- Corner leg of a welded machine base. Heights are from its lower end.
- Above: a steel deck, underside at 660.4 mm, welded on.
- Below: a 116 mm square steel plate, welded on. An M16 levelling stud comes up through it on the leg's axis, to 30 mm.
- Two 100 mm square steel tubes are welded to adjacent inner sides, from 60 to 160 mm. Their centre lines meet the leg's axis.
- Two 2 mm cover sheets are screwed to the two outer sides, which lie 50 mm from the axis. Each has M5 clearance holes on the side's centre line at 40 and 530 mm. There is no access behind for a nut.
- Load: 6.4 kN, when an uneven floor leaves 1,300 kg on two diagonal legs.
- Dry workshop.
- 48 a year.

The leg has to weld to a deck, a plate and two tubes, so I take S235 square tube of 100 × 100 × 6. It matches the rails face to face and puts the outer sides where the sheets need them. It's sawn square to 660.4 long, with no end machining, since both ends disappear in welds.

Load doesn't set the wall. The section has 2,190 mm², so 6,400 / 2,190 gives 2.9 MPa. The cover screws do: with no nut behind, the M5 threads are cut straight into the wall, and 6 mm gives them seven and a half turns. Two threads go in each of two adjacent sides, at 40 and 530. One leg turned in steps of 90 degrees then fits every corner.

The hollow middle also leaves room for the levelling stud.

The model, in build123d:

```python
"""Leg. Here z counts from the floor, and the leg's lower end is at 70."""

from build123d import *

RIGHT = (1, 0, 0)
BACK = (0, 1, 0)
PITCH = {3: 0.5, 4: 0.7, 5: 0.8, 6: 1, 8: 1.25, 10: 1.5, 12: 1.75, 16: 2}
TAP_DRILL = {3: 2.5, 4: 3.3, 5: 4.2, 6: 5, 8: 6.8, 10: 8.5, 12: 10.2, 16: 14}
DECK_TOP = 780
DECK_T = 49.6
DECK_UNDER = DECK_TOP - DECK_T
TUBE, TUBE_WALL, TUBE_R = 100, 6, 9
LEG_BOTTOM = 70
SKIRT_SCREW_Z = (110, 600)


def faces_at(points, out):
    return Locations(*[Plane(p, z_dir=out).location for p in points])


def drilled(points, out, d, depth):
    """Holes into the face that looks along out."""
    with faces_at(points, out):
        Cylinder(d / 2, depth, align=(Align.CENTER, Align.CENTER, Align.MAX), mode=Mode.SUBTRACT)


def tapped(points, out, size, depth, through=False):
    drilled(points, out, size, depth)
    if not through:
        drilled(points, out, TAP_DRILL[size], depth + 2.5 * PITCH[size])


def square_tube(plane, length):
    with BuildSketch(plane) as section:
        RectangleRounded(TUBE, TUBE, TUBE_R)
        RectangleRounded(TUBE - 2 * TUBE_WALL, TUBE - 2 * TUBE_WALL, TUBE_R - TUBE_WALL, mode=Mode.SUBTRACT)
    extrude(section.sketch, length)


with BuildPart() as leg:
    square_tube(Plane.XY.offset(LEG_BOTTOM), DECK_UNDER - LEG_BOTTOM)
    tapped([(TUBE / 2, 0, z) for z in SKIRT_SCREW_Z], RIGHT, 5, TUBE_WALL, through=True)
    tapped([(0, TUBE / 2, z) for z in SKIRT_SCREW_Z], BACK, 5, TUBE_WALL, through=True)

result = leg.part
```
